This lid shuts the front electronics bay of a spraying drone. Datum: x from the middle, y forward from the frame's rear face, z up from the frame's rim.

- The rim runs along bulkheads at x ±105 (6 mm thick) to y 112, then along walls whose outer faces lie at x ±131 and y 179.
- A foam gasket 1.5 mm thick lies on the rim and should end up 1 mm thick.
- Tapped M4 posts, level with the rim: (±78, 8), (±62, 104), (±92, 104), (0, 171), (±94, 183).
- A 0.62 kg radar is screwed down at x ±62 and a cover at x ±92, both seated at z 10.
- The barometer inside must read outside air, through a stick-on membrane 29 mm across, 20 mm of it open.
- Live 52 V bars lie below: flame class V0.
- Spray, dust, hosing. 30,000 a year.

The gasket needs an exact squeeze, and the radar a firm seat. Nine pillars do both. They reach 1 mm below the lid's edge and stop on the posts, so the foam ends at 1 mm however hard the screws are tightened. The radar's screws clamp pillar on post and don't bend the lid.

It is moulded in flame-retardant PA6-GF30, which gives the pillars, walls and top in one shot. The top is 2.5 mm thick and the walls 2.2 to 2.4. The outline follows the rim, 216 mm wide behind and 261 mm in front. The two posts at y 183 lie outside it, so solid tabs carry their pillars.

Three pillars, at (±78, 8) and (0, 171), come within 0.3 to 0.9 mm of the wall, and mould steel that thin and 6.5 mm high would soon break. So these gaps are filled solid, 6 mm wide, from the top down to the lid's edge; the steel beside them is at least 1.6 mm thick.

The screw holes taper from 5 to 4.8 mm, to leave the mould and still clear M4. A 20 mm hole at (-80, 62), with flat lid round it, takes the membrane.

The model, in FreeCAD:

```python
"""Front bay lid. Its pillars stop on the frame's posts when the gasket is squeezed by a third.

Here z runs up from the frame's mid-height, 28.5 below its rim."""

import FreeCAD as App
import Part
from FreeCAD import Vector
from math import acos, cos, radians, tan

DRAFT = 1.5
WALL = 2.5  # moulded covers
FRAME_HALF = 28.5  # half the frame's height: z of its rim
FRAME_DEPTH = 116
BAY_X = 131
BAY_Y = 179
LID_Z, LID_TOP = FRAME_HALF + 1, FRAME_HALF + 10
BAY_VENT = (-80, 62)
BAY_VENT_BORE = 20
LID_HOLE = 5  # narrows to 4.8, ISO 273 coarse for M4
LID_SCREWS = [(-78, 8), (78, 8), (-94, 183), (94, 183), (0, 171)]
COMB_X = 105
COMB_T = 6
RADAR_SCREWS = [(62, 104), (-62, 104)]
NOSE_SCREWS = [(-92, 104), (92, 104)]


def slope(degrees):
    return tan(radians(degrees))


def rect(x0, x1, y0, y1, r=0):
    return [(x0, y0, r), (x1, y0, r), (x1, y1, r), (x0, y1, r)]


def both_sides(half):
    return [*half, *[(-x, *rest) for x, *rest in reversed(half)]]


def outline(corners, z=0, grow=0):
    """A closed outline through corners (x, y, radius) at height z, grown outward."""
    points = [Vector(x, y, z) for x, y, r in corners]
    hand = 1 if sum(a.cross(b).z for a, b in zip(points, points[1:] + points[:1])) > 0 else -1
    turns = []
    for k, (x, y, radius) in enumerate(corners):
        a = (points[k] - points[k - 1]).normalize()
        b = (points[(k + 1) % len(points)] - points[k]).normalize()
        tip = points[k] + Vector(a.y + b.y, -a.x - b.x, 0) * (hand * grow / (1 + a.dot(b)))
        if radius:
            r = max(radius + (grow if a.cross(b).z * hand > 0 else -grow), 0.3)
            half = acos(a.dot(b)) / 2
            middle = tip + (b - a).normalize() * (r * (1 / cos(half) - 1))
            turns.append((tip - a * (r * tan(half)), middle, tip + b * (r * tan(half))))
        else:
            turns.append((tip,))
    edges = []
    for turn, following in zip(turns, turns[1:] + turns[:1]):
        if len(turn) == 3:
            edges.append(Part.Arc(*turn).toShape())
        edges.append(Part.LineSegment(turn[-1], following[0]).toShape())
    return Part.Wire(edges)


def lofted(sections):
    """A loft through sections (corners, z, grow), creased at each."""
    return Part.makeLoft([outline(*section) for section in sections], True, True)


def extruded(corners, z0, z1, draft):
    """An outline extruded from z0 to z1, narrowing by the draft."""
    return lofted([(corners, z0), (corners, z1, -abs(z1 - z0) * slope(draft))])


def boss(d, z0, z1, draft, x, y):
    height = abs(z1 - z0)
    return Part.makeCone(d / 2, d / 2 - height * slope(draft), height, Vector(x, y, z0), Vector(0, 0, z1 - z0))


def bay_rim():
    x, near, far = COMB_X + COMB_T / 2, 0.6, FRAME_DEPTH - 0.6
    return both_sides([(x, near, 3), (x, far - 3.2, 1), (BAY_X - 0.6, far - 3.2, 3), (BAY_X - 0.6, BAY_Y - 0.6, 11.4)])


lid_screws = LID_SCREWS + RADAR_SCREWS + NOSE_SCREWS

rim, inside = bay_rim(), LID_TOP - WALL
lid = lofted([(rim, LID_Z), (rim, LID_TOP - 2.5, -0.2), (rim, LID_TOP, -2.5)])
lid = lid.cut(lofted([(rim, LID_Z, -2.2), (rim, inside, -2.6)]))

pillars = [boss(9, LID_TOP, FRAME_HALF, 1, x, y) for x, y in lid_screws]
tabs = [extruded(rect(x - 5, x + 5, BAY_Y - 2.7, y + 5, 1), LID_Z, LID_TOP, 1) for x, y in LID_SCREWS if y > BAY_Y]
ribs = [extruded(rect(x - 3, x + 3, *sorted((y, 2 if y < FRAME_DEPTH / 2 else BAY_Y - 2))), LID_Z, inside + 0.5, -1) for x, y in LID_SCREWS if y < BAY_Y]  # fill the gaps to the wall, too thin for mould steel
lid = lid.multiFuse(pillars + tabs + ribs).removeSplitter()

holes = [boss(LID_HOLE, FRAME_HALF, LID_TOP, 0.6, x, y) for x, y in lid_screws]
vent = boss(BAY_VENT_BORE, LID_TOP, inside, -DRAFT, *BAY_VENT)
lid = lid.cut(holes + [vent])

result = lid
Part.show(result)
```
